- Carries the right hip unit of a walking aid on a padded belt, and stays where it is set with the belt undone.
- Datum: the hip axis at the unit's flat back. The axis rises 9 degrees outward.
- Unit: three M4 threads on a 50 circle, at 51, 171 and 291 degrees from rearward toward up. A driver must reach screws 23.5 behind and 14.7 above, and 2.6 ahead and 27.4 above.
- Belt: 38 × 1.5 webbing, its middle 50 above the datum. The belt's centre is 148 inboard and 8 behind. The pad faces 42 degrees from straight ahead at 121 from that centre, and 132 degrees at 122.
- Room: between bar tacks 93 ahead and 106 behind. The sewn webbing can't be threaded from its end. Its spare end runs loose over the front.
- Loads: 3.4 N m about the hip axis; 100 N belt pull.
- Rain, sweat. 8,000 a year.

A flat mounting face has to sit on a curved belt and grip webbing at two angles. Moulding gives all of that in one piece, and glass-filled nylon is stiff enough at a 3.2 mm wall.

The hub is a dished cup of 34.5 mm radius. Its floor takes three countersunk M4 screws, flush on the wearer's side, and two 5 mm holes for the driver. Arms run to a tip at each end, as far apart as the bar tacks allow, which keeps the edgewise force down to about 19 N.

At each tip the webbing passes over a bar and under a lip in a 39.5 mm slot. The gap between them is 85 % of the webbing's thickness, so it is nipped even when slack. A 2 mm split in each bar lets the sewn belt in. Each half bar is then held at one end only, so it is 4.5 mm thick against the lip's 3. I estimate 80 MPa at its roots under 100 N, to be tested. The spare end runs over the front lip.

The part in CadQuery (millimetres):

```python
"""Bracket right. The origin is the brief's datum: x rearward, y down, z outward along the hip axis. It is drawn as the left one, with y up, and mirrored at the end."""

import math
import cadquery as cq

LEFT = 1
HIP_X, HIP_Y, HIP_Z = 156, -8, 338  # a point on the hip axis, LEVER_Z outward from the unit's back
LEAN = 9  # the units lean in at the top, as the hips do
DROOP = 24  # the places of the unit's screws are turned this far, downward at the rear
BELT_Z = HIP_Z + 49
BELT_SIDES = [(0, 104, 25), (18, 111, 30), (42, 121, 58), (90, 121, 75), (132, 122, 25), (158, 117, 120), (180, 108, 0)]
FRONT, KEEPER_SIDE, FRONT_CLIP, FLANK, REAR_CLIP, LOIN = range(6)
WEB_T = 1.5
BRACKET_T, BRACKET_BEND, BRACKET_SINK, BRACKET_EDGE = 3.2, 45, 3, 1.5
BRACKET_OUTLINE = [(-89.5, 35.5, 3), (-59, 33, 22), (-26, -39, 42), (26, -42, 36), (56, 4, 40), (64, 30, 40), (89, 56, 3),
                   (90, 33.5, 2.5), (102.5, 33.5, 3), (102.5, 85, 5), (82, 85, 6), (35, 39, 14), (-30, 36, 40), (-64, 63, 3), (-65, 82, 8), (-89.5, 86, 3)]
CLIP_LIFT, CLIP_DENT, CLIP_ROOTS = 9.3, 0.4, (-75.5, 92.5)  # the tips' faces over the pad; beyond the roots, two rails stand on it
TIP_ROOTS, TIP_RISE, TIP_PROUD, TIP_EDGE, BRACKET_ENDS = (-63, 80), 1, 0.3, 0.8, (-70, 84)  # the raised frames at the tips; the plate ends inside them
TIP_WINDOWS = [(-68.2, 51, 3.2, 24), (-72.8, 52.5, 3, 21), (-71.2, 71, 6, 8), (84, 68, 3, 22), (88.6, 70, 3, 20)]  # middle, width, height
LADDERS = {FRONT_CLIP: (-84, 12.5), REAR_CLIP: (97, -10)}  # the lip's outer face; the slope at which the webbing climbs from its tack to the bar
LADDER_H = 39.5
LIP_R = 1.5
BAR_R = 2.25
BAR_STAGGER = 0.5
NIP = 0.85
BAR_SPLIT = 2  # the sewn belt is worked in through a split in each bar, and a front tip is moved past its tack for a large waist
LIP_H = 3
BROW_BACK = 5
TAIL_WAY = 4.8
HUB_R, HUB_DEPTH, HUB_FLARE = 34.5, 18, 3
MOUNT_R = 25
MOUNT_ANGLES = (75, 195, 315)
ACCESS_D = 5  # two of the unit's own screws come out through the hub
HUB_SCREWS = [(15.5, 23), (-13.5, 24)]
BUSH_T = 1
HUB_Z = 5
LEVER_T = 3
SHAFT_STEP = 0.5
SHAFT_Z = HUB_Z + BUSH_T
LEVER_Z = SHAFT_Z + SHAFT_STEP + LEVER_T / 2


def sin(degrees):
    return math.sin(math.radians(degrees))


def cos(degrees):
    return math.cos(math.radians(degrees))


def tan(degrees):
    return math.tan(math.radians(degrees))


def polar(radius, degrees):
    return cq.Vector(radius * cos(degrees), radius * sin(degrees))


def fillets(corners):
    """For each corner (x, y, radius): where its arc starts, passes and ends, its radius and its turn to the left."""
    points, arcs = [cq.Vector(x, y) for x, y, _ in corners], []
    for k in range(len(points)):
        here, radius = points[k], corners[k][2]
        into, out = (here - points[k - 1]).normalized(), (points[(k + 1) % len(points)] - here).normalized()
        turn = math.degrees(math.atan2(into.cross(out).z, into.dot(out)))
        reach = radius * tan(abs(turn) / 2)
        middle = here + (out - into).normalized() * (radius * (1 / cos(turn / 2) - 1))
        arcs.append((here - into * reach, middle, here + out * reach, radius, turn))
    return arcs


def outline(corners, plane="XY", origin=(0, 0, 0)):
    """The closed wire with rounded corners."""
    arcs = fillets(corners)
    here = arcs[-1][2]
    sketch = cq.Workplane(plane, origin=origin).moveTo(here.x, here.y)
    for start, middle, end, radius, _ in arcs:
        if (start - here).Length > 1e-4:
            sketch = sketch.lineTo(start.x, start.y)
        if radius:
            sketch = sketch.threePointArc((middle.x, middle.y), (end.x, end.y))
        here = end
    return sketch.close()


def shifted(sides, lifts):
    """Sides moved outward, all by one distance or each by its own. A hollow corner has a negative radius."""
    lifts = lifts if isinstance(lifts, list) else [lifts] * len(sides)
    return [(angle, distance + lift, radius + lift) for (angle, distance, radius), lift in zip(sides, lifts)]


def meeting(sides):
    """The corners at which neighbouring sides meet."""
    return [((e * cos(a) - d * cos(b)) / sin(b - a), (e * sin(a) - d * sin(b)) / sin(b - a), abs(radius)) for (a, d, radius), (b, e, _) in zip(sides, sides[1:])]


def on_side(side, along, radius=0):
    """The place on a side, so far from the foot of its normal."""
    angle, distance, _ = side
    return (distance * sin(angle) + along * cos(angle), along * sin(angle) - distance * cos(angle), radius)


def narrowed(corners, inset):
    """The corners of the same outline, set in all round."""
    turns, found = [arc[4] for arc in fillets(corners)], []
    hand = math.copysign(1, sum(turns))
    for before, (x, y, radius), turn in zip(corners[-1:] + corners, corners, turns):
        heading = math.degrees(math.atan2(y - before[1], x - before[0]))
        point = cq.Vector(x, y) + polar(inset / cos(turn / 2), heading + turn / 2 + 90 * hand)
        found.append((point.x, point.y, radius and max(radius - inset * math.copysign(1, turn) * hand, 0.2)))
    return found


def drafted(corners, low, high, draft):
    """A prism over an outline, true to it at the height low and narrowing toward the height high."""
    foot = outline(corners, origin=(0, 0, low)).val()
    head = outline(narrowed(corners, abs(high - low) * tan(draft)), origin=(0, 0, high)).val()
    return cq.Workplane(obj=cq.Solid.makeLoft([foot, head], True))


def pegs(places, diameter, low, high, draft=0.5):
    """Round bosses or core pins, of that diameter at the height high and widening toward the height low."""
    way = cq.Vector(0, 0, math.copysign(1, high - low))
    return [cq.Workplane(obj=cq.Solid.makeCone(diameter / 2 + abs(high - low) * tan(draft), diameter / 2, abs(high - low), cq.Vector(x, y, low), way))
            for x, y in places]


def oblong(x0, x1, y0, y1, radius=0):
    return [(x0, y0, radius), (x1, y0, radius), (x1, y1, radius), (x0, y1, radius)]


def revolved(profile):
    """A round piece about z from its half section: (radius, height) or (radius, height, corner radius)."""
    return outline([(*corner, 0)[:3] for corner in profile], "XZ").revolve(360, (0, 0, 0), (0, 1, 0))


def hub_frame(side):
    """On the unit's back: x rearward, z outward along the hip axis."""
    hip = cq.Location(cq.Vector(side * HIP_X, HIP_Y, HIP_Z), cq.Vector(0, 1, 0), -side * LEAN)
    return hip * cq.Location(cq.Plane(origin=(-side * LEVER_Z, 0, 0), xDir=(0, 1, 0), normal=(side, 0, 0)))


def over_pad(clip, height, y):
    """The place at y that lies so high over the pad under a tip."""
    angle, distance, _ = BELT_SIDES[clip]
    return cq.Vector((distance + height + y * cos(angle)) / sin(angle), y)


def ladder(clip):
    """A bracket's tip seen from above: the middles of the lip's nose and of the bar's nose and heel."""
    end, stagger = LADDERS[clip][0], LIP_R + BAR_R + BAR_STAGGER
    outward = math.copysign(1, end)
    lip = over_pad(clip, WEB_T + LIP_R, HIP_Y + end - outward * LIP_R)
    nose = lip + cq.Vector(-math.sqrt((LIP_R + BAR_R + NIP * WEB_T) ** 2 - stagger ** 2), outward * stagger)
    return lip, nose, over_pad(clip, BAR_R - CLIP_DENT / 2, nose.y)


def passing(place, angle, clear, radius):
    """The side at that angle which passes so far outside a place."""
    return angle, place.dot(polar(1, angle - 90)) + clear, radius


def ramp(clip, radius):
    """The side on which the webbing climbs from a tack to the tip's bar."""
    beside = KEEPER_SIDE if clip == FRONT_CLIP else LOIN
    return passing(ladder(clip)[1], BELT_SIDES[beside][0] - LADDERS[clip][1], BAR_R + WEB_T / 2, radius)


BODY_TO_BRACKET = hub_frame(LEFT).inverse


def in_bracket(x, y, z):
    """A place on the body, in the bracket's frame."""
    return cq.Vector(*(BODY_TO_BRACKET * cq.Location(cq.Vector(x, y, z))).toTuple()[0])


def under_bracket(depth):
    """All that lies so far under the bracket's face, which leans at the hub and stands upright at the tips."""
    (hub_x, _, hub_z), sections = hub_frame(LEFT).toTuple()[0], []
    for z in (HIP_Z - 58, HIP_Z + 112):
        across = hub_x - (z - hub_z) * tan(LEAN) - (BRACKET_SINK + depth) / cos(LEAN)
        front, rear = ((angle, distance + CLIP_LIFT - depth, BRACKET_BEND - depth) for angle, distance, _ in (BELT_SIDES[FRONT_CLIP], BELT_SIDES[REAR_CLIP]))
        ends = on_side(front, -80), on_side(rear, 90)
        corners = [ends[0], *meeting([front, (90, across, BRACKET_BEND - depth), rear]), ends[1], (-20, ends[1][1], 0), (-20, ends[0][1], 0)]
        sections.append(outline(corners, origin=(0, 0, z)).val().moved(BODY_TO_BRACKET))
    return cq.Workplane(obj=cq.Solid.makeLoft(sections, True))


def between(roots, height, draft):
    """The wedge between two places along the bracket; roots hold at the height given."""
    (front, rear), over, under = roots, (20 - height) * tan(draft), (140 + height) * tan(draft)
    corners = [(front + over, 20, 0), (front - under, -140, 0), (rear + under, -140, 0), (rear - over, 20, 0)]
    return outline(corners, "XZ", (0, 150, 0)).extrude(300)


def behind_bracket():
    """The room on the wearer's side of the bracket, with the dish of its hub."""
    dish = revolved([(0, -BRACKET_T), (HUB_R - BRACKET_T + 0.4, -BRACKET_T, 1), (HUB_R - BRACKET_T + 0.4 + HUB_FLARE, -BRACKET_T - HUB_DEPTH), (0, -BRACKET_T - HUB_DEPTH)])
    return (
        under_bracket(BRACKET_T)
        .intersect(between(CLIP_ROOTS, -36, 3))
        .union(under_bracket(CLIP_LIFT + CLIP_DENT))
        .union(dish)
    )


def upright(corners):
    """A prism in the bracket's frame, over an outline that is seen from above."""
    prism = outline(corners, origin=(0, 0, BELT_Z - 150)).extrude(300)
    return cq.Workplane(obj=prism.val().moved(BODY_TO_BRACKET))


def weave(clip):
    """The webbing's way through a tip: the room under the lip, open to the wearer, and the room over the bar, open outward."""
    (lip, nose, heel), outward, front = ladder(clip), math.copysign(1, LADDERS[clip][0]), clip == FRONT_CLIP
    brow = over_pad(clip, TAIL_WAY + LIP_R, lip.y + BROW_BACK) if front else lip  # the edge of the tip's face

    def beside(middle, out, along, radius=0):
        return (middle.x + out, middle.y + outward * along, radius)

    lean, edge, slim, wide = 20 * tan(2), LIP_R - 0.1, BAR_R - 0.1, BAR_R + 0.15
    bars = [[beside(brow, -LIP_R, LIP_R, edge), beside(brow, -LIP_R, -LIP_R, edge), beside(brow, 20, -LIP_R - lean), beside(brow, 20, LIP_R - lean)],
            [beside(nose, BAR_R, slim + 0.05, slim), beside(nose, BAR_R, -slim - 0.05, slim), beside(heel, -BAR_R, -wide, BAR_R), beside(heel, -BAR_R, wide, BAR_R)]]
    parting = [beside(brow, 20, -lean), beside(brow, 0, 0), beside(brow, -0.3, edge), beside(heel, 0, 0.08 - wide), beside(heel, 0, 12)]
    if front:  # here the lip stands free
        bars.append([beside(lip, -LIP_R, LIP_R, edge), beside(lip, -LIP_R, -LIP_R, edge), *[beside(lip, LIP_H + LIP_R, hand * edge, edge - 0.1) for hand in (-1, 1)]])
        parting[3:3] = [beside(lip, -0.1, -edge), beside(lip, -0.1, edge)]
    middle = in_bracket(lip.x - LIP_R, lip.y, BELT_Z)
    slot, rooms = oblong(middle.x - 25, middle.x + 25, middle.y - LADDER_H / 2, middle.y + LADDER_H / 2), []
    for corners, flare in (([beside(heel, -30, 12), beside(brow, -40, -10), beside(brow, 20, -9)], -1), ([beside(brow, 20, 20)], 1)):
        room = drafted(narrowed(slot, 26 * tan(1) - 0.5 * (flare > 0)), middle.z - 26 * flare, middle.z + 40 * flare, -1)
        room = room.intersect(upright(parting + corners))
        if flare < 0:
            room = room.intersect(under_bracket(BRACKET_T))
        for bar in bars:
            room = room.cut(upright(bar))
        rooms.append(room)
    return rooms


def bar_split(clip):
    _, _, heel = ladder(clip)
    foot = in_bracket(heel.x - BAR_R, heel.y, BELT_Z)
    return drafted(oblong(foot.x - BAR_R - 0.3, foot.x + BAR_R + 0.3, foot.y - BAR_SPLIT / 2, foot.y + BAR_SPLIT / 2), foot.z - 1, foot.z + 12, -0.5)


def rail_bevels():
    """The rails slope down to the bars, as the webbing does."""
    sides = shifted([ramp(clip, 0) for clip in LADDERS], 0.4 - WEB_T / 2)
    return [upright([on_side(side, -90), on_side(side, 90), on_side(far, 90), on_side(far, -90)]) for side, far in zip(sides, shifted(sides, 20))]


def past_rails(clip):
    """The rails end blunt, just past the bar."""
    _, _, heel = ladder(clip)
    return upright(oblong(0, heel.x - BAR_R - LIP_R, heel.y - 25, heel.y + 25))


def tip_windows():
    return [drafted(oblong(x - width / 2, x + width / 2, y - height / 2, y + height / 2, 0.8), -18 if x > 0 else -24, -46, 1) for x, y, width, height in TIP_WINDOWS]


MOUNTS = [polar(MOUNT_R, angle) for angle in MOUNT_ANGLES]


def mount_holes():
    """Clearance for M4, countersunk for ISO 10642, and the driver's way to two of the unit's own screws."""
    hole = revolved([(0, 1), (2.25, 1), (2.25, 2.25 - BRACKET_T), (4.5, -BRACKET_T), (4.6, -BRACKET_T - 1), (0, -BRACKET_T - 1)])
    holes = [hole.translate(place) for place in MOUNTS] + pegs(HUB_SCREWS, ACCESS_D, -BRACKET_T - 1, 1, 1)
    return [hole.rotate((0, 0, 0), (0, 0, 1), -DROOP) for hole in holes]


def outer_rim(part):
    """The edges round the faces that look away from the wearer."""
    edges = [edge for face in part.faces().vals() if face.normalAt().z > 0.3 for edge in face.Edges()]
    return [edge for edge in edges if sum(edge.isSame(other) for other in edges) == 1]


def make_bracket_left():
    front, rear = BRACKET_ENDS
    plate = (
        under_bracket(0)
        .intersect(drafted(narrowed(BRACKET_OUTLINE, -0.4), -70, 2, 0.7))
        .intersect(cq.Workplane().box(rear - front, 400, 400).translate(((front + rear) / 2, 0, 0)))
    )
    plate = plate.newObject([edge for edge in outer_rim(plate) if edge.BoundingBox().xlen > 0.01]).fillet(BRACKET_EDGE)

    frames = (
        under_bracket(-TIP_RISE)
        .cut(between(TIP_ROOTS, -28, -3))
        .intersect(drafted(narrowed(BRACKET_OUTLINE, -0.4 - TIP_PROUD), -70, 2, 0.7))
    )
    frames = frames.newObject(outer_rim(frames)).fillet(TIP_EDGE)

    bracket = (
        plate.union(frames)
        .union(revolved([(0, 0), (HUB_R, 0, 2), (HUB_R + HUB_FLARE, -HUB_DEPTH), (0, -HUB_DEPTH)]))
        .cut(behind_bracket())
    )
    tools = rail_bevels()
    for clip in LADDERS:
        tools += [*weave(clip), bar_split(clip), past_rails(clip)]
    for tool in tools + tip_windows() + mount_holes():
        bracket = bracket.cut(tool)
    return bracket


result = make_bracket_left().mirror("XZ")
```
